On a spraying drone, each front arm folds at a hinge that must be held above a flat nylon deck. Take the fold pin as datum and measure back along the open arm. The arm's axis is 56 mm above the deck. The hinge fork has a spigot 34.9 mm in diameter that reaches from 38 to 80 mm behind the pin, with a 44.8 mm shoulder at 38. It is bonded in, and two M4 screws enter it at 49 mm, one from above and one from below, with their heads seated about 23 mm from the axis. The deck has holes for M5 bolts at 72 and 112 mm, 34 mm to each side, and a 26 mm hole at 99 mm, through which the arm's leads rise into the hollow fork. The rotor pulls up with 132 N at 671 mm in front of the pin. Spray and dew reach the part; 40,000 are needed a year.

The rotor's lift makes 132 × 0.709 = 94 N m at the fork's shoulder, and the leads need a hollow way through. A die-cast A380 shell does both, and this number a year pays for the die.

The spigot is held at two places: a barrel about 20 mm long at the front, and a cross rib 76 mm behind the pin. Over the 38 mm between shoulder and rib, the moment puts about 2.5 kN on the rib. Under the spigot the rib is about 2.5 mm thick, so the pressure is near 28 MPa. Only 6.5 mm of its depth is left below the bore, so this place needs a load test. Barrel and rib are bored to 35 mm in one pass, which keeps them in line and leaves 0.1 mm for adhesive. The barrel stands out in front of the wall, so both screws can be reached.

The shell is 2.5 to 3 mm thick and open below for the leads. Its foot is 4.5 mm thick and runs back to 124 mm. Tipping about that rear edge, each front bolt takes about 0.96 kN, little for an M5.

The part in build123d (millimetres):

```python
"""Front pylon."""

import math
from build123d import *

DRAFT = 1.0
CLEAR = {3: 3.4, 4: 4.5, 5: 5.5, 6: 6.4, 2.9: 3.3, 3.5: 3.9, 4.2: 4.7}  # clearance holes
FRONT_Z = 590
REAR_Z = 466
ARM_D = 35
HINGE_D = 44.8
SPIGOT_END = -80
FORK_BACK = -38
FORK_SCREW_AT = -49
FORK_SCREW_SEAT = 23
FRAME_Z = REAR_Z
DECK = 68
DECK_Z = FRAME_Z + DECK
PYLON_ROWS = [(-128, 22, 16), (-116, 25, 52), (-100, 27, 73), (-76, 28, 81), (-46, 28, 82)]
PYLON_FOOT = [(-124, -42, 12), (-63, -42, 8), (-54, -33, 6), (-54, 33, 6), (-63, 42, 8), (-124, 42, 12)]
PYLON_FLANGE = 4.5
PYLON_WALL = 2.5
PYLON_RIB = -76
PYLON_BOLTS = [(x, y) for x in (-112, -72) for y in (-34, 34)]
UP, DOWN = Vector(0, 0, 1), Vector(0, 0, -1)
X = Vector(1, 0, 0)
FOOTED = (Align.CENTER, Align.CENTER, Align.MIN)
CUT = Mode.SUBTRACT


def lean(height, angle=DRAFT):
    return abs(height) * math.tan(math.radians(angle))


def at(points, z):
    return [(x, y, z) for x, y in points]


def oblong(w, h, r=0, x=0, y=0):
    return [(x + i * w / 2, y + j * h / 2, r) for i, j in ((1, -1), (1, 1), (-1, 1), (-1, -1))]


def outline(corners, inset=0, on=Plane.XY):
    """A face from corners (x, y, radius), anticlockwise, drawn in by inset."""
    points, turns = [Vector(c[0], c[1]) for c in corners], []
    for k, (p, c) in enumerate(zip(points, corners)):
        a, b = (p - points[k - 1]).normalized(), (points[(k + 1) % len(points)] - p).normalized()
        bend = math.atan2(a.cross(b).Z, a.dot(b))
        inward, half = UP.cross(a + b).normalized(), abs(bend) / 2
        p = p + inward * (inset / math.cos(half))
        r = max(c[2] - math.copysign(1, bend) * inset, 0.5) if len(c) > 2 and c[2] else 0
        turns.append((p - a * r * math.tan(half), p + inward * math.copysign(r / math.cos(half) - r, bend), p + b * r * math.tan(half), r))
    edges = []
    for turn, following in zip(turns, turns[1:] + turns[:1]):
        edges += [Edge.make_three_point_arc(*turn[:3])] if turn[3] else []
        edges.append(Edge.make_line(turn[2], following[0]))
    return on * Face(Wire(edges))


def tiers(corners, rows, on=Plane.XY, mode=Mode.ADD, ruled=True):
    """A loft through one outline at rows of (height, inset)."""
    return loft([outline(corners, inset, on.offset(z)) for z, inset in rows], ruled=ruled, mode=mode)


def turned(profile, on=Plane.XY, mode=Mode.ADD):
    """A revolve of (radius, height[, corner radius]) about the normal of a plane."""
    return revolve(outline(profile, on=Plane(on.origin, on.x_dir, -on.y_dir)), Axis(on.origin, on.z_dir), mode=mode)


def pegs(places, d, length, way=UP, draft=0.0, mode=Mode.ADD):
    """Bosses that start with diameter d and narrow by the draft."""
    with Locations(*[Plane(p, z_dir=way) for p in places]):
        if draft:
            return Cone(d / 2, d / 2 - lean(length, draft), length, align=FOOTED, mode=mode)
        return Cylinder(d / 2, length, align=FOOTED, mode=mode)


def holes(places, d, depth, way=DOWN, draft=0.0):
    pegs(places, d, depth, way, draft, CUT)


def arch(x, half, high, foot):
    """A full, rounded section across x that stands on z = foot and leans in by the draft."""
    shoulder = half - lean(high, 2.5)
    point = lambda y, z: Vector(x - lean(1, 1.5) * z * math.copysign(1, high), y, z)
    sides = [Edge.make_bezier(point(s * half, foot), point(s * shoulder, 0.8 * high), point(s * 0.8 * shoulder, high), point(0, high)) for s in (1, -1)]
    return Face(Wire([*sides, Edge.make_line(point(-half, foot), point(half, foot))]))


def hood(rows, wall=0, side=1):
    """A flowing body through arches (x, half width, height), above or below z = 0; with a wall, the room inside it."""
    sections = []
    for k, (x, half, high) in enumerate(rows):
        before, after = rows[max(k - 1, 0)], rows[min(k + 1, len(rows) - 1)]
        slope = math.atan2(after[2] - before[2], after[0] - before[0])
        shift = -wall if k == len(rows) - 1 else wall if k == 0 else wall * math.sin(slope)
        sections.append(arch(x + shift, half - wall, side * (high - wall * math.cos(slope)), -side * bool(wall)).outer_wire())
    return Solid.make_loft(sections)


PYLON_SOCKET = Plane((FORK_BACK, 0, FRONT_Z - DECK_Z), UP, -X)
PYLON_BORE_L = FORK_BACK - SPIGOT_END + 2
bored = True

top, barrel = PYLON_ROWS[-1][2] + 2, FORK_BACK - PYLON_FOOT[2][0] + 3
with BuildPart() as pylon:
    add(hood(PYLON_ROWS))
    tiers(PYLON_FOOT, [(0, 0.5), (top, 0.5 + lean(top))], mode=Mode.INTERSECT)
    tiers(PYLON_FOOT, [(0, 0), (PYLON_FLANGE, 0.1)])
    turned([(0, 0), (HINGE_D / 2 - 1, 0), (HINGE_D / 2 - 0.5, barrel), (0, barrel)], PYLON_SOCKET)
    tiers(oblong(2 * FORK_SCREW_SEAT - 0.5, 9), [(0, 0), (barrel, -0.4)], PYLON_SOCKET)  # seats of the fork screws
    with BuildPart(mode=CUT):
        add(hood(PYLON_ROWS, PYLON_WALL))
        tiers(PYLON_FOOT, [(-1, 3.2), (top, 3.2 + lean(top, 1.2))], mode=Mode.INTERSECT)
        tiers(oblong(2.2, 70, 0, PYLON_RIB), [(32, 0), (top, -lean(top - 32, 1.3))], mode=CUT)  # carries the end of the spigot
    holes(at(PYLON_BOLTS, 0), CLEAR[5], PYLON_FLANGE, UP, -4)
    if bored:
        holes([PYLON_SOCKET.origin], ARM_D, PYLON_BORE_L, -X)
        holes([(FORK_SCREW_AT, 0, top)], CLEAR[4], HINGE_D + 10)

result = pylon.part
```
